This plate is the floor of a 15-inch quadcopter's body, and the aircraft also lands on it. Measure from the middle of the four rotors, nose toward -y.

- Four root clamps, each 56 x 46 mm, stand on it at (±45.2, ±65.7), with their long axes 42.5° from the cross axis. Each takes M3 screws from below on a 46 x 36 mm rectangle.
- Six M3 standoffs: (±17, -143), (±20, 120), (±18, 199).
- Power board: M3 at (±34, ±20).
- Two electronics units on 30.5 mm M3 squares, centred at y = 98 and y = 152. The rear one needs cooling air.
- Strap for the load: a notch 2 mm deep in each edge of the tail, from y = 130 to 153.
- A hard landing puts 2.9 kN into the plate along one arm.
- Nothing may stand proud underneath.
- Keep it light and cheap; 10,000 a year.

Everything screws on from below and the underside must stay flush, so all 34 holes are countersunk. An M3 countersink 6.8 mm across takes 1.7 mm of depth. In 3 mm sheet that leaves a 1.3 mm land; 2 mm sheet would leave 0.3.

I choose aluminium 7075-T6, routed and anodised. It is stiff in every direction and much cheaper than carbon laminate. The outline follows the four clamps and narrows to 84 mm at the waist.

To save mass, pockets 1.8 mm deep are cut from below, leaving a 1.2 mm floor. They keep clear of the rim and the screws, and the upper face stays whole for the clamps to bear on. At the waist, 84 x 3 mm less two pockets 23 mm wide and the power board's two countersunk holes leaves 143 mm2, so 2.9 kN makes about 20 MPa. Three slots of 20 x 4 mm under the rear unit let air in. The pockets and countersinks are all cut from one side.

The strap misses two needs. Held in the tail's notches, it passes under the plate, so it stands proud by its own thickness and the aircraft lands on it. If it fills the notches, it also covers the cooling slots from y = 142 to 153, 11 of their 20 mm. It must run inside the body instead, close under the top plate; the notches in this plate can then go.

CAD program (build123d, mm):

```python
"""Bottom plate."""

from math import cos, radians, sin, tan
from build123d import *

MOTOR_XY = 290
ARM_ANGLE = 42.5
CORNERS = {"front left": (-1, -1), "front right": (1, -1), "rear right": (1, 1), "rear left": (-1, 1)}
PLATE = 3
CLEAR = {2: 2.4, 2.5: 2.9, 3: 3.4, 4: 4.5, 5: 5.5}
M3_SINK = 6.8  # ISO 10642
ROOT_X = -332
ROOT_L = 56
ROOT_W = 46
ROOT_R = 5
ROOT_PITCH = (ROOT_L - 2 * ROOT_R, ROOT_W - 2 * ROOT_R)
ROOT_FACE = ROOT_X + ROOT_L / 2
WAIST, WAIST_R = 42, 18
NOSE_Y = -149
NOSE_W = 46
NOSE_R = 12
TAIL_Y = 204.5
TAIL_W = 65
TAIL_END_W = 47
TAIL_ROOT_Y = 106
TAIL_TAPER_Y = (172, 189)
STRAP_NOTCH_Y, STRAP_NOTCH_DEPTH = (130, 153), 2
NOSE_POST, MID_POST, TAIL_POST = (17, -143), (20, 120), (18, 199)
VENT = (20, 4, 8)  # cooling slots under the video transmitter: length, width, pitch
FLOOR, POCKET_R, SPINE = 1.2, 5, 2  # pockets lighten the plate from below, clear of the rim and screw seats: floor, corner radius, half the middle rib
WAIST_POCKET = ((25, 44), (11, 59))  # the corners of a quarter
BELLY_POCKETS = (((7, -65), (18, -76), (18, -137)), ((9.5, 65), (9.5, 138)), ((18, 173), (18, 193)))  # the corners of each one's half
BELLY_CLAMP_POCKET = (-18, 18, 36)
STACK = 30.5  # 30.5 mm square, M3
PDB_SCREW = (34, 20)
FC_Y = 98
VTX_Y = 152
SIDES, FLIP = (-1, 1), (180, 0, 0)


def on_arm(x, y, corner=(1, 1)):
    c, s = cos(radians(ARM_ANGLE)), sin(radians(ARM_ANGLE))
    return corner[0] * (MOTOR_XY + x * c - y * s), corner[1] * (MOTOR_XY + x * s + y * c)


def on_arms(*places):
    return [on_arm(x, y, corner) for corner in CORNERS.values() for x, y in places]


def both(*places):
    return [(side * x, y) for x, y in places for side in SIDES]


def square(pitch, y=0):
    return [(i * pitch / 2, y + j * pitch / 2) for i in SIDES for j in SIDES]


OUTER_SCREWS = on_arms(*[(ROOT_X + ROOT_PITCH[0] / 2, side * ROOT_PITCH[1] / 2) for side in SIDES])
INNER_SCREWS = on_arms(*[(ROOT_X - ROOT_PITCH[0] / 2, side * ROOT_PITCH[1] / 2) for side in SIDES])
POSTS = both(NOSE_POST, MID_POST, TAIL_POST)
WAIST_Y = on_arm((WAIST - on_arm(0, -ROOT_W / 2)[0]) / cos(radians(ARM_ANGLE)), -ROOT_W / 2)[1]
PDB_SCREWS = [(sx * PDB_SCREW[0], sy * PDB_SCREW[1]) for sx, sy in CORNERS.values()]


def outline(corners):
    """A polygon of (x, y) or (x, y, corner radius)."""
    with BuildSketch() as sketch:
        with BuildLine():
            Polyline(*[c[:2] for c in corners], close=True)
        make_face()
        for x, y, r in (c for c in corners if len(c) > 2):
            fillet(sketch.vertices().sort_by_distance((x, y, 0))[0], r)
    return sketch.sketch


def mirrored(half):
    return [*half, *[(-c[0], *c[1:]) for c in reversed(half) if c[0]]]


def body_outline(nose, tail):
    shoulder = on_arm(ROOT_FACE, ROOT_PITCH[1] / 2 + ROOT_R * tan(radians(90 - ARM_ANGLE) / 2), (1, -1))
    a, b = STRAP_NOTCH_Y
    wide, narrow, ramp = TAIL_W / 2, TAIL_W / 2 - STRAP_NOTCH_DEPTH, 2 * STRAP_NOTCH_DEPTH
    return outline(mirrored([
        *nose, (NOSE_W / 2, NOSE_Y, 5.5), (NOSE_W / 2, shoulder[1], NOSE_R), (*shoulder, ROOT_R),
        (*on_arm(ROOT_FACE, -ROOT_W / 2, (1, -1)), ROOT_R), (WAIST, -WAIST_Y, WAIST_R), (WAIST, WAIST_Y, WAIST_R),
        (*on_arm(ROOT_FACE, -ROOT_W / 2), ROOT_R), (shoulder[0], -shoulder[1], ROOT_R), (wide, TAIL_ROOT_Y, 8),
        (wide, a, 4), (narrow, a + ramp, 4), (narrow, b - ramp, 4), (wide, b, 4), (wide, TAIL_TAPER_Y[0], 8),
        (TAIL_END_W / 2, TAIL_TAPER_Y[1], 10), (TAIL_END_W / 2, TAIL_Y, 5), *tail]))


def plate_pockets(at_clamps, middle, *paired):
    """A plate's pockets: one at each clamp, some across the middle line, and pairs beside the middle rib."""
    x0, x1, w = at_clamps
    clamp = [(ROOT_X + x, y) for x, y in ((x0, -w / 2), (x1, -w / 2), (x1, w / 2), (x0, w / 2))]
    quarter = [*WAIST_POCKET, (SPINE, WAIST_POCKET[-1][1])]
    waist = quarter + [(x, -y) for x, y in reversed(quarter)]
    pockets = [[on_arm(x, y, corner) for x, y in clamp] for corner in CORNERS.values()]
    pockets += [mirrored(half) for half in middle]
    pockets += [[(side * x, y) for x, y in corners] for corners in (waist, *paired) for side in SIDES]
    return [outline([(x, y, POCKET_R) for x, y in corners]).face() for corners in pockets]


with BuildPart() as plate:
    extrude(body_outline([], []), PLATE, dir=(0, 0, 1))
    extrude(plate_pockets(BELLY_CLAMP_POCKET, BELLY_POCKETS), PLATE - FLOOR, dir=(0, 0, 1), mode=Mode.SUBTRACT)
    with BuildSketch():
        with Locations((0, VTX_Y)), GridLocations(VENT[2], 1, 3, 1):
            SlotOverall(*VENT[:2], rotation=90)
    extrude(amount=PLATE, mode=Mode.SUBTRACT)
    with Locations(*[Location(at, FLIP) for at in OUTER_SCREWS + INNER_SCREWS + POSTS + PDB_SCREWS + square(STACK, FC_Y) + square(STACK, VTX_Y)]):
        CounterSinkHole(CLEAR[3] / 2, M3_SINK / 2, PLATE, 90)

result = plate.part
```
